An adjustable M6 stop screw, steel, is locked from the side by an M4 set screw. This small piece goes between them so the stop screw can be readjusted many times with its thread intact.
- Datum: the stop screw's axis. Its thread crests are 3 mm away.
- Side hole: square to that axis, 3.3 mm in diameter next to the stop screw, then threaded M4 out to the housing's face at 11.5 mm.
- The set screw is 6 mm long and may stand no more than 0.5 mm out of the face.
- The piece is dropped in through the M4 thread and must not jam there.
- Vibration from a stop blow twice a cycle.
- 1,200 a year.

The pad has to be softer than the stop screw, yet firm enough to hold its setting under repeated blows. Plastic would creep and let the lock go slack. Brass takes the print of the thread crests and keeps its grip, and C360 turns and parts off rod very cleanly.

At 3.2 mm in diameter it slides through the 3.3 mm hole without tipping. A length of 2.5 mm fills the space exactly: 3 mm to the crests, 2.5 of pad and 6 of set screw bring the screw level with the face. A 0.2 mm chamfer on one end is the only other feature.

The model, in CadQuery:

```python
"""Lock pad. z = 0 is the end that lies on the stop screw's crests, 3 mm from its axis; z runs out toward the set screw."""

import cadquery as cq

SMALL_EDGE = 0.2
PAD_D, PAD_LENGTH = 3.2, 2.5

# Spares the stop screw's thread from the lock screw's point
pad = (
    cq.Workplane("XY")
    .circle(PAD_D / 2)
    .extrude(PAD_LENGTH)
    .faces(">Z")
    .edges()
    .chamfer(SMALL_EDGE)
)

result = pad
```
